- Supplies the steady field of a hybrid stepper motor: it makes one toothed steel core north and its partner south. Datum: mid-plane of the rotor.
- The cores' faces stand at ±1.05, held apart by a steel collar 26 across on the shaft.
- Cores: 49.8 outside, with gaps between the teeth cut down to a diameter of 47.2.
- The stator's bore, 50 across, surrounds the rotor and must not be touched.
- The cores are pressed against the collar with about 4 kN; none of this may pass through the magnet.
- It turns at up to 1,500 rpm in a motor whose case may reach 100 °C.
- Magnetising takes place in the closed motor.
- 50,000 a year.

Only 2.1 mm lies between the cores, so the magnet must be strong for its thickness. I choose NdFeB, pressed in an axial field, sintered, ground and nickel plated against rust. It must be an SH grade, good to about 150 °C: plain grades stand only about 80 °C, and would lose strength for good in a case at 100 °C.

The shape is a plain ring, since the material is brittle and hard to machine. It is 2 thick, which leaves 0.05 for glue on each face and keeps the cores' press load in the collar.

The bore is 26.3, loose on the 26 collar by 0.15 a side, so the collar does not press on the ring, cold or hot. The glue holds it in place.

The outside is 47. It ends just inside the roots of the cores' teeth, so it covers nearly all the solid steel outside the collar, and it stays 1.5 from the stator's bore.

CAD program (OpenSCAD, mm):

```openscad
// Magnet.

$fn = 96;

MAGNET_D = 47;
MAGNET_BORE = 26.3;
MAGNET_T = 2;
stock = 0;
eps = 0.01;

module magnet() {
    difference() {
        cylinder(h = MAGNET_T + 2 * stock, d = MAGNET_D, center = true);
        cylinder(h = MAGNET_T + 2 * stock + 2 * eps, r = MAGNET_BORE / 2 - stock, center = true);
    }
}

magnet();
```
